Design the straight member between elbow and wrist of a welding robot's arm.

Take the elbow's shoulder face as zero; the wrist fitting's shoulder faces it at 274 mm. Both shoulders are 80 mm across, and the outside should run flush with them. From each shoulder a sleeve 75.8 mm in diameter and 28 mm long reaches into your part. Both joints are bonded, with 5 mm pins at mid-lap, at 60° and 120° round the axis. The pins are fitted while the adhesive is wet, so they set the two ends' angle to each other.

The load is 53 N m steady bending and 150 N m at peak. The torch's tip, some 550 mm from the wrist fitting's shoulder, must hold its place to about 0.1 mm, so little of that may be lost here. Six thin wires run inside. The whole arm is lifted by hand, so weight matters. We make 200 arms a year.

Stiffness for little weight points to a thin tube as wide as the shoulders allow. Drawn 6061-T6 tube, 80 mm outside with a 2.5 mm wall, is a stock shape, so 200 a year need no tool.

Under the steady 53 N m its wrist end droops by 53,000 × 274² / (2 × 69,000 × 457,000) = 0.06 mm. The end also tilts by 53,000 × 274 / (69,000 × 457,000) = 0.00046 rad, which moves the torch's tip by a further 0.00046 × 550 = 0.25 mm. All this repeats in each pose, so the taught path takes it up.

Drawn bores are not true enough for bonding. Each end is therefore faced and bored to 76 mm, which leaves an even 0.1 mm for adhesive round the sleeve. The bore is 29 mm deep, so the shoulder closes before the sleeve bottoms. There the wall is 2 mm, and the peak stress is 150,000 / 9,320 = 16 MPa. The edges of the pin holes can see three times that, 48 MPa, still far below the alloy's yield point of about 240 MPa.

The four pin holes are reamed in one jig, 14 mm from each end, so the jig fixes the angle between elbow and wrist.

CAD program (build123d, mm):

```python
"""Forearm tube."""

from dataclasses import dataclass
from math import cos, radians, sin
from build123d import *

FOREARM = 395
FORE_TUBE = (80, 2.5)
FORE_COLLAR = 3
LAP = 28
LAP_SKIM = 1
LINK_PIN, LINK_PIN_ANGLES = (5, 8), (60, 120)  # flush pins on the +y side clock each lap and back its bond
ELBOW_RUN = 66
SEAM = 1
BOARD_T = 1.6
GASKET_RIM = 1.5
LEAD_IN = 0.5
SHRINK = 0.09  # of a stator in its carrier; 0.04 is left when both are 60 K warmer
SHIELD_LIP = 1
SPRING_ROOM = 2
TUBE_HUB_H = 5.5
BRIDGE_LIP = 0.8


@dataclass(frozen=True)
class Module:
    """One size of joint. z runs from the housing's output face to its cap, and the side port looks along x."""
    name: str
    d: float
    length: float
    port_z: float
    neck_x: float
    neck_d: float
    band_w: float
    wall: float
    lip_d: float
    window: tuple
    socket_d: float
    recess_d: float
    web_z: float
    dowel: float
    m: float
    ring_screws: int
    gear_screws: int
    spline_screws: int
    screw_lengths: dict
    seal: tuple
    nose_seal: tuple
    shaft_seal: tuple
    spline_z: float
    spline_d: float
    spline_w: float
    spline_pcd: float
    pilot_d: float
    pitch_d: float
    race_d: float
    gear_d: float
    gear_pcd: float
    brim_z: float
    carrier_z: float
    shoulder_z: float
    shoulder_d: float
    shoulder_t: float
    motor_z: float
    hub_d: float
    cup_d: float
    stator: tuple
    winding: float
    rotor_bore: float
    bearing: tuple
    bearing_name: str
    retainer: tuple
    shaft_ring: tuple
    wave_spring: tuple
    shaft_bore: float
    flats: tuple
    circlip: tuple
    tube_d: float
    tube_bore: float
    tube_bearing: tuple
    tube_hub: float
    set_screw: tuple
    bridge_t: float
    grommet: tuple
    shield_t: float
    small_m: float
    brake: tuple
    posts: tuple
    encoder_d: tuple
    board_d: float
    plug_r: dict
    inlet: tuple
    tie_at: tuple

    band_d = property(lambda j: j.neck_d - 1)
    floor_z = property(lambda j: -SEAM - j.band_w)
    dowel_r = property(lambda j: (j.socket_d + j.recess_d) / 4)
    cap_pcd = property(lambda j: j.lip_d + 7)
    crown_d = property(lambda j: j.lip_d - 2)
    race_z = property(lambda j: j.spline_z + j.spline_w)
    cam_z = property(lambda j: j.spline_z + 2)
    stack_z = property(lambda j: j.motor_z + 1 + j.winding)
    stack_top = property(lambda j: j.stack_z + j.stator[2])
    rear_z = property(lambda j: j.stack_top + j.winding + 1)
    cup_top = property(lambda j: j.rear_z + 2)
    shield_top = property(lambda j: j.cup_top + j.shield_t)
    spring_z = property(lambda j: j.motor_z - j.bearing[2] - SPRING_ROOM)
    seal_z = property(lambda j: j.spring_z - 1)
    fixed_top = property(lambda j: j.shield_top - SHIELD_LIP)
    fixed_z = property(lambda j: j.fixed_top - j.bearing[2])
    journal_top = property(lambda j: j.fixed_top + j.shaft_ring[1] + 1.3)
    tube_z = property(lambda j: j.web_z - TUBE_HUB_H)
    post_pcd = property(lambda j: (j.cup_d + j.stator[0]) / 2)
    read_z = property(lambda j: j.shield_top + j.posts[0])
    shaft_top = property(lambda j: j.read_z - 4)
    track_z = property(lambda j: j.read_z - 0.7)
    hub_z = property(lambda j: j.shaft_top - j.set_screw[0] - 1.5)
    bridge_z = property(lambda j: j.read_z + BOARD_T)
    tube_top = property(lambda j: j.bridge_z + BRIDGE_LIP + j.tube_bearing[2])
    board_z = property(lambda j: j.bridge_z + j.bridge_t + j.posts[1])
    gasket_d = property(lambda j: j.d - 2 * GASKET_RIM)
    stator_seat = property(lambda j: j.stator[0] - SHRINK)
    brim_bore = property(lambda j: j.race_d + 3)
    seat_d = property(lambda j: j.bearing[0] - 1)
    cam_d = property(lambda j: j.bearing[0] - 2)
    read_bore = property(lambda j: j.tube_bearing[1] - 1)
    offset = property(lambda j: j.port_z + SEAM + j.neck_x)


SMALL = Module(
    name="Small", d=80, length=96, port_z=50, neck_x=51, neck_d=77, band_w=10,
    wall=3.5, lip_d=62, window=(24, 34), socket_d=68, recess_d=55, web_z=-4, dowel=3, m=3, ring_screws=8, gear_screws=8, spline_screws=8,
    screw_lengths={"ring": 10, "gear": 25, "flange": 20, "shield": 12, "retainer": 5, "brake": 16, "board": 5},
    seal=(62, 70, 4), nose_seal=(14, 20, 3), shaft_seal=(16, 22, 3),
    spline_z=4, spline_d=50, spline_w=7, spline_pcd=44, pilot_d=38, pitch_d=35.5, race_d=54, gear_d=70, gear_pcd=64,
    brim_z=25, carrier_z=27.5, shoulder_z=31, shoulder_d=58, shoulder_t=6.5, motor_z=29, hub_d=32, cup_d=56,
    stator=(45, 28, 12), winding=3, rotor_bore=20, bearing=(17, 26, 5), bearing_name="6803", shaft_bore=12, flats=(0.4, 0.6), circlip=(14.3, 1),
    retainer=(23.5, 41, 34.5), shaft_ring=(16.2, 1, 1.6), wave_spring=(0.35, 3.2, 60, 2.6),
    tube_d=11, tube_bore=7, tube_bearing=(10, 15, 4), tube_hub=22, set_screw=(2, 6), bridge_t=1.5, grommet=(3.2, 8, 11),
    shield_t=5.5, small_m=2.5, brake=(44, 11, 38), posts=(19, 5), encoder_d=(20, 31), board_d=60,
    plug_r={"motor": 21.5, "brake": 22, "encoder": 22, "tube": 21}, inlet=(15, 9), tie_at=(17.5, -5))
PITCH = {2: 0.4, 2.5: 0.45, 3: 0.5, 4: 0.7, 5: 0.8, 6: 1, 8: 1.25, 10: 1.5, 12: 1.75}
Z = Vector(0, 0, 1)
CUT = Mode.SUBTRACT


@dataclass(frozen=True)
class Holes:
    """Like holes, each a mouth and the way in. thread: tapped depth; head: a counterbore's diameter and depth."""
    mouths: list
    d: float
    depth: float
    thread: float = 0
    blind: bool = False
    reamed: bool = False
    sink: float = 0
    head: tuple = None
    fine: float = 0

    pitch = property(lambda h: h.fine or PITCH[h.d])
    core = property(lambda h: h.d - h.pitch if h.thread else h.d)


def polar(r, angle, z=0):
    return Vector(r * cos(radians(angle)), r * sin(radians(angle)), z)


def radial(d, angles, z):
    return [(polar(d / 2, a, z), polar(-1, a)) for a in angles]


def frame(origin, z_dir=Z, x_dir=None):
    return Location(Plane(origin=origin, x_dir=x_dir, z_dir=z_dir))


def outline(profile):
    """Radius and height of each corner of a turned profile given as (diameter, z) or (diameter, z, chamfer)."""
    spots, out = [Vector(p[0] / 2, p[1]) for p in profile], []
    for k, (p, here) in enumerate(zip(profile, spots)):
        sides = (spots[k - 1], spots[(k + 1) % len(spots)])
        out += [here + (s - here).normalized() * p[2] for s in sides] if len(p) > 2 else [here]
    return [(v.X, v.Y) for v in out]


def turned(profile, mode=Mode.ADD, at=Location()):
    """Revolves a profile about the z axis of a place."""
    plane = Plane(at * Location(Plane.XZ))
    with BuildSketch(plane) as section:
        Polygon(*outline(profile), align=None)
    revolve(section.sketch, Axis(plane.origin, plane.y_dir), mode=mode)


def drill(*patterns):
    """Cuts hole patterns, with their threads, countersinks, counterbores and drill points."""
    for h in patterns:
        wall = [(h.d, -1)]
        if h.sink:
            wall = [(h.sink, -1), (h.sink, 0), (h.d, (h.sink - h.d) / 2)]
        if h.head:
            wall = [(h.head[0], -1), h.head, (h.d, h.head[1])]
        if h.thread and h.blind:
            wall += [(h.d, h.thread), (h.core, h.thread)]
        point = 0.18 * h.core if h.blind else 0
        profile = [(0, -1), *wall, (wall[-1][0], h.depth), (0, h.depth + point)]
        with BuildPart(mode=Mode.PRIVATE) as tool:
            turned(profile)
        add([frame(*mouth) * tool.part for mouth in h.mouths], mode=CUT)


def lap_bore(tube):
    return tube[0] - 2 * tube[1] + LAP_SKIM


def link_pin_holes(d, z, turn=0):
    return Holes(radial(d, [a + turn for a in LINK_PIN_ANGLES], z), LINK_PIN[0], 6, reamed=True)


FORE_TUBE_L = FOREARM - ELBOW_RUN - (SMALL.neck_x + SEAM + FORE_COLLAR)


def link_tube_profile(tube, length):
    """Drawn tube, faced to length and bored for the sleeves."""
    d, bore, seat, depth = tube[0], tube[0] - 2 * tube[1], lap_bore(tube), LAP + 1
    return [(seat, 0, LEAD_IN), (d, 0), (d, length), (seat, length, LEAD_IN), (seat, length - depth), (bore, length - depth), (bore, depth), (seat, depth)]


def link_tube_holes(tube, length):
    return [link_pin_holes(tube[0], z) for z in (LAP / 2, length - LAP / 2)]


with BuildPart() as tube:
    turned(link_tube_profile(FORE_TUBE, FORE_TUBE_L))
    drill(*link_tube_holes(FORE_TUBE, FORE_TUBE_L))

result = tube.part
```
